A glider trims itself by sliding a ring-shaped battery of about 9 kg along the hull, and this plate closes the battery's front end, carries it and guides it. All sizes are from the hull's axis. The hull's bore is 203.2 mm and shrinks slightly at depth; a pump frame of 82 mm diameter runs through the middle. A drive channel 30 mm wide passes through at heights from 58 to 86 mm. The drive's nut lies flat against the front and holds the plate with one 10-32 screw at height 50 mm; it can push 600 N if the battery jams. Seven rods with M4 ends tie the battery together on a 94 mm radius, 55.5 degrees apart and symmetrical about the keel. Cells stand against the back. We build 60 a year.

The plate touches live cell packs on one side and slides on metal at its rim, so I want a plastic that insulates and glides. ABS sheet, 10 mm thick, is cut on a router; the small holes are drilled in a jig. A 6 mm cutter fits the slot's 3 mm corners, and the radius that it leaves beside each lobe touches nothing. The sheet must not go on a laser: ABS this thick melts and burns there, and its fumes contain hydrogen cyanide.

The rim has a radius of 99 mm. Only a lobe at each rod reaches further, to 101.1 mm, so the battery rides on small pads with 0.5 mm to the bore, which stays free when the hull shrinks. The centre hole is 84 mm, 1 mm clear of the frame all round. A slot 34 mm wide lets the drive channel through with 2 mm on each side.

Between hole and slot remains a strip 14.5 mm high, and the drive's screw passes through it. With 600 N in the middle of 34 mm and the ends built in, the 8.5 mm left beside the screw's hole sees about 18 MPa. ABS yields near 40.

CAD program (build123d, mm):

```python
"""Pitch front plate."""

import math
from dataclasses import dataclass
from build123d import *

AFT = (0, 0, 1)
INCH = 25.4
UNC6, UNF10, UNC4, UNF716 = 3.5, 4.83, 6.35, 11.11  # major diameters of 6-32, 10-32, 1/4-20 and 7/16-20
PITCH = {2: 0.4, 3: 0.5, 4: 0.7, 5: 0.8, 6: 1, 8: 1.25, 10: 1.5, UNC6: INCH / 32, UNF10: INCH / 32, UNC4: INCH / 20, UNF716: INCH / 20}
DRILL_POINT, LEAD_IN = 118, 60


@dataclass
class Holes:
    """Holes of one size. spots: (mouth, way in) of each. kind: drill, ream, tap, or flat (flat-bottomed)."""

    spots: list
    d: float
    depth: float
    kind: str = "drill"
    blind: bool = False
    pitch: float = 0
    head: tuple = ()  # counterbore: diameter, depth
    sink: float = 0  # diameter of a 90 degree countersink
    lead: float = 0  # diameter of a 60 degree lead-in for an O-ring

    def __post_init__(self):
        if self.kind == "tap":
            self.pitch = self.pitch or PITCH[self.d]

    @property
    def drill_d(self):
        return round((self.d - self.pitch) * 20 + 0.01) / 20 if self.kind == "tap" else self.d

    @property
    def drill_depth(self):
        return self.depth + 2 * self.pitch * self.blind

    def section(self):
        r, core = self.d / 2, self.drill_d / 2
        if self.head:
            mouth = [(self.head[0] / 2, 0), (self.head[0] / 2, self.head[1]), (r, self.head[1])]
        elif self.lead:
            mouth = [(self.lead / 2, 0), (r, (self.lead / 2 - r) / math.tan(math.radians(LEAD_IN / 2)))]
        else:
            mouth = [(self.sink / 2, 0), (r, self.sink / 2 - r)] if self.sink else [(r, 0)]
        run_out = [(core, self.depth), (core, self.drill_depth)] if self.blind and self.pitch else []
        point = core / math.tan(math.radians(DRILL_POINT / 2)) if self.blind and self.kind != "flat" else 0
        return [(0, 0), *mouth, (r, self.depth), *run_out, (0, self.drill_depth + point)]

    def seats(self, lift=0):
        """Where the head of a screw bears in each hole."""
        sunk = self.head[1] if self.head else 0
        return [Plane(Vector(p) + Vector(way) * (sunk - lift), z_dir=-Vector(way)).location for p, way in self.spots]

    def threads(self):
        return [thread(self.d, p, tuple(Vector(p) + Vector(way) * self.depth), self.pitch, male=False) for p, way in self.spots]


def polar(r, angle):
    return r * math.cos(math.radians(angle)), r * math.sin(math.radians(angle))


def corners(x, y, about=(0, 0)):
    return [(about[0] + a * x, about[1] + b * y) for a, b in ((1, 1), (-1, 1), (-1, -1), (1, -1))]


def axial(points, z, way=AFT):
    return [((x, y, z), way) for x, y in points]


def mirrored(half):
    """A whole outline from its starboard half."""
    return [*half, *[(-p[0], *p[1:]) for p in reversed(half)]]


def thread(d, start, end, pitch=0, male=True):
    ends = [[0, 0, e] if isinstance(e, (int, float)) else list(e) for e in (start, end)]
    return {"male": male, "d": d, "pitch": pitch or PITCH[d], "from": ends[0], "to": ends[1]}


def outline(points, plane=Plane.XY):
    """A polygon; a third number rounds that corner."""
    with BuildSketch() as sketch:
        Polygon(*[p[:2] for p in points], align=None)
        for u, v, radius in (p for p in points if len(p) == 3):
            fillet(sketch.vertices().sort_by_distance((u, v, 0))[0], radius)
    face = sketch.sketch.face()
    return plane * (face if face.normal_at().Z > 0 else -face)


def drill(*sets):
    """Cuts sets of holes from the open part."""
    for holes in sets:
        tool = Solid.revolve(outline(holes.section(), Plane.XZ), 360, Axis.Z)
        with Locations(*[Plane(p, z_dir=way).location for p, way in holes.spots]):
            add(tool, mode=Mode.SUBTRACT)


R = 110
BORE_R = 101.6  # 8 in seal bore for 2-265 O-rings
BATTERY_SCREW_AT = (0, 50)
CELL_STEP = 18.5
PACK_STEP = 3 * CELL_STEP
SPACER_R = 94
PITCH_SPACER_ANGLES, AFT_SPACER_ANGLES = [270 + (k - 3) * PACK_STEP for k in range(7)], [270 + (k - 1.5) * PACK_STEP for k in range(4)]
FRONT_PLATE_T = 10
END_PLATE_R = 99
END_PLATE_BORE = 42
AFT_PLATE_BORE = 47
VENT_AT, VENT_W, VENT_STEP, VENT_LENGTHS = (42, 53), 4.5, 7.5, (18, 28, 32, 28, 18)  # a round grille on each side of the pitch battery's rear plate
GLIDE_R = BORE_R - 0.5  # the lobes stay free when the hull shrinks at depth
TUNNEL = (34, 56.5, 90)  # width, from y, to y: the pitch drive passes here
RING_BOLT_R = 86
BATTERY_POSTS = [polar(RING_BOLT_R, a) for a in (0, 180, 270)]
PITCH_SPACERS, AFT_SPACERS = [[polar(SPACER_R, a) for a in angles] for angles in (PITCH_SPACER_ANGLES, AFT_SPACER_ANGLES)]
SPACER_HOLE_D = 4.5
PITCH_FRONT_HOLES = [Holes(axial(PITCH_SPACERS, 0), SPACER_HOLE_D, FRONT_PLATE_T), Holes(axial([BATTERY_SCREW_AT], 0), 6, FRONT_PLATE_T)]


def plate(face, thickness, *holes):
    with BuildPart() as piece:
        extrude(face, thickness, dir=AFT)
        drill(*holes)
    return piece.part


def battery_blank(spacers, top=None, ears=False, keyhole=False):
    """An end plate's outline. Its lobes glide in the hull's bore. With top it is the lower part of the ring."""
    with BuildSketch() as sketch:
        Circle(END_PLATE_R)
        with Locations(*spacers):
            Circle(GLIDE_R - SPACER_R)
        Circle(END_PLATE_BORE if top is None else AFT_PLATE_BORE, mode=Mode.SUBTRACT)
        if top is None:
            width, low, high = TUNNEL
            add(outline([(x, y, 3) for x, y in corners(width / 2, (high - low) / 2, (0, (high + low) / 2))]), mode=Mode.SUBTRACT)
        elif ears:
            x, y = BATTERY_POSTS[0]
            add(outline(mirrored([(x - 13, top, 6), (x - 13, y + 10), (R, y + 10), (R, R)])), mode=Mode.SUBTRACT)
        else:
            add(outline(mirrored([(R, top), (R, R)])), mode=Mode.SUBTRACT)
        if keyhole:
            with Locations(BATTERY_SCREW_AT):
                Rectangle(14, 24, mode=Mode.SUBTRACT)
            for k, length in enumerate(VENT_LENGTHS, -(len(VENT_LENGTHS) // 2)):
                with Locations(*[(s * VENT_AT[0] + k * VENT_STEP, VENT_AT[1]) for s in (1, -1)]):
                    SlotOverall(length, VENT_W, rotation=90, mode=Mode.SUBTRACT)
    return sketch.sketch.face()


def point(x, y, z):
    return [-x, z, y + R]


result = plate(battery_blank(PITCH_SPACERS), FRONT_PLATE_T, *PITCH_FRONT_HOLES)
```
